Water leaving a fire nozzle's 44 mm throat has to be turned outward by this part into an even ring, 32 L/s at 0.8 MPa, which then becomes a jet or a fog. It is held on an M8 stem by a cap nut 13 mm across flats; its rear face rests on a shim 14 mm wide, and from that face the nozzle ends 5 mm further forward, in a 66 mm mouth whose cone leans 60° from the axis. The gap to that cone should be about 7 mm, and a sleeve of 68 mm bore slides past outside, which must keep 10 mm of water way. Line pressure can push it forward with 2.4 kN, the water may carry grit, and 300 are needed yearly.

The two gaps set the rim. A 48 mm disc leaves 10 mm to the 68 mm sleeve, and with its back 8 mm from the rear face it stands 7.1 mm from the cone.

A 16 mm foot carries the disc and covers the shim. Between foot and disc a 7 mm radius hollows the back, so the water is led outward and not stopped against a flat plate. The rim's rear corner stays sharp to let the sheet break away cleanly; only the front corner is chamfered.

The disc is 4.5 mm thick outside the hollow. If all 2.4 kN crossed the 30 mm circle there, shear would be about 6 MPa. I choose 304 because grit and fast water would wear an aluminium edge and shift the gap. The part is round, 12.5 mm long with an 8.1 mm bore, and is turned from bar.

The model, in FreeCAD:

```python
"""Core. Its hollow back turns the water outward, and the sheet breaks off clean at its rim."""

import FreeCAD as App
import Part
from FreeCAD import Vector

CORE_D = 48
CORE_FOOT_D = 16
CORE_FOOT_L = 8
CORE_BLEND = 7
CORE_L = 12.5


def half_section(outline):
    points = [Vector(d / 2, 0, z) for d, z in outline]
    return Part.Face(Part.makePolygon(points + points[:1]))


def bore_outline(bore, length, lead=0.5):
    """A through bore with a lead-in at each end."""
    return [(bore + 2 * lead, 0), (bore, lead), (bore, length - lead), (bore + 2 * lead, length)]


CORE_OUTLINE = [(CORE_FOOT_D, 0), (CORE_FOOT_D, CORE_FOOT_L), (CORE_D, CORE_FOOT_L), (CORE_D, CORE_L - 1), (CORE_D - 2, CORE_L)]
CORE_BORE = 8.1

section = half_section([*CORE_OUTLINE, *reversed(bore_outline(CORE_BORE, CORE_L))])
core = section.revolve(Vector(0, 0, 0), Vector(0, 0, 1), 360)
foot_edges = [
    e for e in core.Edges
    if isinstance(e.Curve, Part.Circle)
    and abs(e.Curve.Radius - CORE_FOOT_D / 2) < 1e-4
    and abs(e.Curve.Center.z - CORE_FOOT_L) < 1e-4
]
core = core.makeFillet(CORE_BLEND, foot_edges)

result = core
Part.show(result)
```
